Each of a field robot's two batteries hangs under the ceiling of a closed box and needs a holder that a technician can take off from below. The battery weighs 1.4 kg and is 90 mm wide, 101 mm long and 70 mm high; foam pads keep its upper face 7 mm below the ceiling. Measured from the battery's middle, M4 studs point down from the ceiling 60.2 mm before and behind it. The second battery is only 5 mm away at one side and has a holder too, and the box's cover lies 86.5 mm below the ceiling. Rough ground gives jolts of five times the weight, from any side. Two holders are needed a year.

The load is 5 × 1.4 × 9.81 = 69 N, which a thin folded strap can carry. I cut a cross-shaped blank from 1 mm DC01 and fold it into a hat, 25 mm wide, that runs lengthwise under the battery and up to both studs.

Inside it is 102.4 mm long and 77 mm deep, so the battery has 0.7 mm of play at each end and the foam is held at 7 mm. Each foot takes 34 N at 8.5 mm from its stud, where a 4.5 mm hole leaves 20.5 mm of width: 34 × 8.5 / (20.5 × 1² / 6) = 85 MPa. Sideways, a cross strip ends in two ears, 10.5 mm high outside and 91.4 mm apart, that grip the battery's long sides. With 0.7 mm play and 1 mm of steel each, two neighbouring straps still leave 1.6 mm between them. The strip sits 25 mm off the middle. The underside ends 8.5 mm above the cover.

The part in build123d (millimetres):

```python
"""Battery strap. A hat round the battery, with an ear along each of its sides.

Drawn upside down: z = 0 is the ceiling and z runs down from it; x = y = 0 is the battery's middle.
"""

from build123d import *

SIDES = (-1, 1)
CLEAR = {2.2: 2.4, 2.5: 2.9, 2.9: 3.2, 3: 3.4, 4: 4.5, 5: 5.5, 6: 6.6, 8: 8.4}  # clearance holes
SHEET_T = 1
SHEET_BEND = 1
BATTERY_W = 90
BATTERY_L = 101
BATTERY_H = 70
PAD_SQUEEZED = 7
HOLDER_W, HOLDER_FOOT, HOLDER_EAR, HOLDER_EAR_Y, HOLDER_PLAY = 25, 15, 10, 25, 0.7
HOLDER_HOLE = BATTERY_L / 2 + HOLDER_PLAY + SHEET_T + HOLDER_FOOT - 7


def folded(corners, t, r):
    """The section of a sheet whose middle runs through the corners, with square bends of inside radius r."""
    points = [Vector(p) for p in corners]
    normals = [Vector(0, 0, 1).cross(b - a).normalized() for a, b in zip(points, points[1:])]
    shifts = [normals[0], *(a + b for a, b in zip(normals, normals[1:])), normals[-1]]
    left, right = ([p + s * (way * t / 2) for p, s in zip(points, shifts)] for way in (1, -1))
    with BuildSketch() as section:
        with BuildLine():
            Polyline(*right, *left[::-1], close=True)
        make_face()
        for k in range(1, len(points) - 1):
            inside, outside = (left, right) if normals[k - 1].cross(normals[k]).Z > 0 else (right, left)
            fillet(section.vertices().sort_by_distance(inside[k])[0], r)
            fillet(section.vertices().sort_by_distance(outside[k])[0], r + t)
    return section.sketch


t = SHEET_T
leg, ear, top = BATTERY_L / 2 + HOLDER_PLAY + t / 2, BATTERY_W / 2 + HOLDER_PLAY + t / 2, PAD_SQUEEZED + BATTERY_H + t / 2
toe = leg + t / 2 + HOLDER_FOOT
with BuildPart() as strap:
    extrude(Plane.YZ * folded([(-toe, t / 2), (-leg, t / 2), (-leg, top), (leg, top), (leg, t / 2), (toe, t / 2)], t, SHEET_BEND), amount=HOLDER_W / 2, both=True)
    extrude(Plane.XZ.offset(HOLDER_EAR_Y) * folded([(-ear, top - HOLDER_EAR), (-ear, top), (ear, top), (ear, top - HOLDER_EAR)], t, SHEET_BEND), amount=HOLDER_W / 2, both=True)
    with Locations(*[(0, s * HOLDER_HOLE, t) for s in SIDES]):
        Hole(CLEAR[4] / 2, t)

result = strap.part
```
